Refrigerant at up to 16 bar has to take 300 W from a stirred bath at 20 °C, through a heat exchanger that hangs in the liquid (water, glycol, alcohol or silicone oil, -40 to 200 °C) round a pump and heater of 62 mm radius. From the pump's upright axis the tank's inner walls are 85 mm to each side and 83 mm behind, samples begin 112 mm in front, and cooling stops once the liquid falls to 92 mm above the tank's floor. Both connections pass through 9.6 mm holes in the 1 mm floor, 85 mm in front of the axis and 11 mm to either side: the feed, on the left seen from behind, ends 100 mm below the floor on a brazed spigot of 7.4 mm, the outlet 18 mm below it in a 9.5 mm socket; plan for 2,500 a year.

I wind one length of 304 tube into a coil round the pump and weld its legs into the tank's floor, so there is no joint in the liquid except those welds.

The tube is 9.5 x 1 mm. Its 7.5 mm bore leaves 0.05 mm round the feed spigot for the braze, and its wall matches the floor it is welded to. At 16 bar the hoop stress is only 1.6 x 7.5 / 2 = 6 N/mm².

A mean radius of 72 mm leaves 8 mm to the side walls and 6 mm behind. Nearly five turns at 12 mm pitch, with 2.5 mm between them for the liquid, make about 2.16 m of tube, or 0.064 m². Then 300 W is 4.7 kW/m², which costs about 0.3 K across the steel.

The coil's top is 81 mm above the floor, so it stays covered. It is fed at the bottom and emptied over the top, which keeps liquid refrigerant in it when the compressor stops. The bends have 20 mm radius, about two diameters.

CAD program (build123d, mm):

```python
"""Evaporator. x runs to the front and z up; the pump's axis stands at x = 145, y = 0, and the tank's floor has its upper face at z = 345."""

from math import acos, atan2, degrees, hypot
from build123d import *

EVAPORATOR_TUBE = (9.5, 1, 20)
AXIS_X = 145  # pump, heater and evaporator share this axis
EVAPORATOR_R, EVAPORATOR_PITCH, EVAPORATOR_Z, EVAPORATOR_END, TURNS = 72, 12, 364, 245, 5
LEG_Y = 11
EVAPORATOR_LEG_X = 230
ACCUMULATOR_INLET = 327
CUT = Mode.SUBTRACT


def tube(path, d, wall=0):
    with BuildPart() as part:
        with BuildSketch(Plane(path @ 0, z_dir=path % 0)):
            Circle(d / 2)
            if wall:
                Circle(d / 2 - wall, mode=CUT)
        sweep(path=path)
    return part.part


def coil_path(radius, pitch, bottom, leg_x, ends, bend):
    """A coil about the pump's axis whose ends run out along tangents to two upright legs."""
    way, reach = (1 if leg_x > AXIS_X else -1), hypot(leg_x - AXIS_X, LEG_Y)
    lead = degrees(atan2(LEG_Y, abs(leg_x - AXIS_X)) + acos(radius / reach))
    rise = pitch * (TURNS - lead / 180)
    coil = Pos(AXIS_X, 0, bottom) * Rot(0, 0, lead + 90 - 90 * way) * Edge.make_helix(pitch, rise, radius)
    with BuildLine() as path:
        FilletPolyline((leg_x, way * LEG_Y, ends[0]), (leg_x, way * LEG_Y, bottom), coil @ 0, radius=bend)
        add(coil)
        FilletPolyline(coil @ 1, (leg_x, -way * LEG_Y, bottom + rise), (leg_x, -way * LEG_Y, ends[1]), radius=bend)
    return path.wire()


def evaporator_path():
    """Fed at the bottom and emptied over the top, so that it keeps its liquid at a stop."""
    return coil_path(EVAPORATOR_R, EVAPORATOR_PITCH, EVAPORATOR_Z, EVAPORATOR_LEG_X, (EVAPORATOR_END, ACCUMULATOR_INLET), EVAPORATOR_TUBE[2])


result = tube(evaporator_path(), *EVAPORATOR_TUBE[:2])
```
